Behind a travelling carriage, a valve cabinet of 12 kg hangs on two level steel tubes, and a pair of these parts joins them. Heights count from the cabinet's middle. The tubes are 40 mm square with 3 mm walls and 400 mm long, centred 73 mm below and 77 mm above. The cabinet is 400 mm wide and 290 mm high, with a flat back of 1.5 mm sheet. Its M6 screws enter from inside at 120 mm above and below, 180 mm to each side. Each part takes half the weight, about 60 N, plus the shaking of travel. The yearly need is 80.

The screws miss the tubes: at 120 mm they lie more than 20 mm beyond them. An upright strip across both tubes bridges the difference, and I weld it on.

Laser-cut S355 of 6 mm gives an M6 screw one diameter of thread, where the tube's own wall would give half that. The threads are cut after welding, so heat and spatter can't spoil them. The screw ends come out in free air.

At 290 mm the strip backs the cabinet's sheet over its full height. It is 40 mm wide and centred on the screws, so its outer edge is flush with the tube ends and with the cabinet's side. The corners are rounded to 4 mm.

CAD program (build123d, mm):

```python
"""Cabinet strip."""

from functools import cache
from build123d import *

Z = Vector(0, 0, 1)
STRIP_W = 40
STRIP_T = 6
CABINET_H = 290
CABINET_SCREWS = 240


def outline(corners, plane=Plane.XY):
    """A closed outline; a corner's third number rounds it."""
    with BuildSketch(plane) as shape:
        with BuildLine():
            Polyline(*[corner[:2] for corner in corners], close=True)
        make_face()
        for x, y, radius in (corner for corner in corners if len(corner) == 3):
            fillet(shape.vertices().sort_by_distance((x, y, 0))[0], radius)
    return shape.sketch


def block(size, at=(0, 0, 0), radius=0, mode=Mode.ADD):
    """A block that stands on at, with its upright edges rounded."""
    w, h, tall = size
    extrude(outline([(x * w / 2, y * h / 2, radius)[:3 if radius else 2] for x, y in ((-1, -1), (1, -1), (1, 1), (-1, 1))], Plane(Vector(at))), tall, dir=Z, mode=mode)


@cache
def make_cabinet_strip():
    with BuildPart() as strip:
        block((STRIP_W, CABINET_H, STRIP_T), radius=4)
        with GridLocations(0, CABINET_SCREWS, 1, 2):
            Hole(6 / 2)
    return strip.part


result = make_cabinet_strip()
```
